This circuit board closes the front of a plastic block holding two small rotary actuators, and carries their wiring and the stops for two swinging paddles.

Seen from the block's side, from the midpoint between the shafts (right, up, in mm):
- 2 mm shafts turn through it at (±15.5, 0);
- actuator pins, 0.8 mm, at (±20, ±4.5);
- 2.5 mm locating pegs at (0, -4.5) and (23.6, 0);
- 1.5 mm stop pins, soldered, at (±15.5, -29.5) and (0, -26);
- two suppressor diodes, leads at ±3.81, on the lines 0 and +3.8.

The block covers -26 to 25.5 across and ±8 in height. A 2 x 5 header at 2.54 mm pitch, body 6 x 17 mm, goes on the block's side. The paddles' discs swing below -37. A casting lug fills the space left of about -27 from -10 downward. Supply 12 V, 1 W a coil. 1,000 a year.

Everything here is soldered or located through holes, so an etched FR4 board, 1.6 mm thick, does both jobs: wiring and mechanical stop plate.

Its outline follows the neighbours. The top edge, at +8.5, just covers the block. The right edge runs out to 33.5 so that the header stands beside the block, centred at 30. The bottom edge, at -32, lies below the stop pins and 5 mm above the discs' sweep. On the left the board reaches -27 beside the block, but below -9 it steps in to -21 to clear the casting lug.

Hole sizes follow the job. The shafts get 2.5 mm, so they never rub. The pegs get 2.6 mm, because they place the board. Stop pins get 1.6 mm, a close fit for solder, as they set the paddles' angles. Actuator and header pins have 1 mm holes, the diodes 1.1 mm. There are two spare 1 mm holes at (±15.5, -23).

CAD program (CadQuery, mm):

```python
"""Shutter board."""

import cadquery as cq

board_t = 1.6
board_y = (-27, 33.5)
board_z = (99, 139.5)
board_step = (-21, 122)
axle_y = 15.5
axle_z = 131
axle_d = 2
coil_pin = 4.5
pegs, peg_d = [(0, -4.5), (23.6, 0)], 2.5
rest_pin_z, beam_pin_z, spare_hole_z, pin_d = 101.5, 105, 108, 1.5
header_at, header_pitch = (30, 130.5), 2.54  # IDC connector, 2 x 5
diode_pins = [(u, v) for v in (3.8, 0) for u in (-3.81, 3.81)]


def coil_pins():
    return [(way * (axle_y + coil_pin), v) for way in (1, -1) for v in (coil_pin, -coil_pin)]


def header_pins():
    return [((i - 0.5) * header_pitch, (2 - k) * header_pitch) for k in range(5) for i in range(2)]


def stop_pins():
    return [(axle_y, rest_pin_z - axle_z), (-axle_y, rest_pin_z - axle_z), (0, beam_pin_z - axle_z)]


def board_corners():
    (y0, y1), (z0, z1), (y, z) = board_y, board_z, board_step
    return [(y, z0 - axle_z), (y1, z0 - axle_z), (y1, z1 - axle_z), (y0, z1 - axle_z), (y0, z - axle_z), (y, z - axle_z)]


def board_holes():
    return [([(axle_y, 0), (-axle_y, 0)], axle_d + 0.5), (pegs, peg_d + 0.1), ([(u, spare_hole_z - axle_z) for u in (axle_y, -axle_y)], 1)]


step_corner = (board_step[0], board_step[1] - axle_z, board_t / 2)
board = (
    cq.Workplane("XY")
    .polyline(board_corners())
    .close()
    .extrude(board_t)
    .edges(cq.selectors.NearestToPointSelector(step_corner))
    .fillet(1)
)

header = [(header_at[0] + u, header_at[1] - axle_z + v) for u, v in header_pins()]
for places, d in [*board_holes(), (coil_pins() + header, 1), (diode_pins, 1.1), (stop_pins(), pin_d + 0.1)]:
    board = board.faces(">Z").workplane(origin=(0, 0, 0)).pushPoints(places).hole(d)

result = board
```
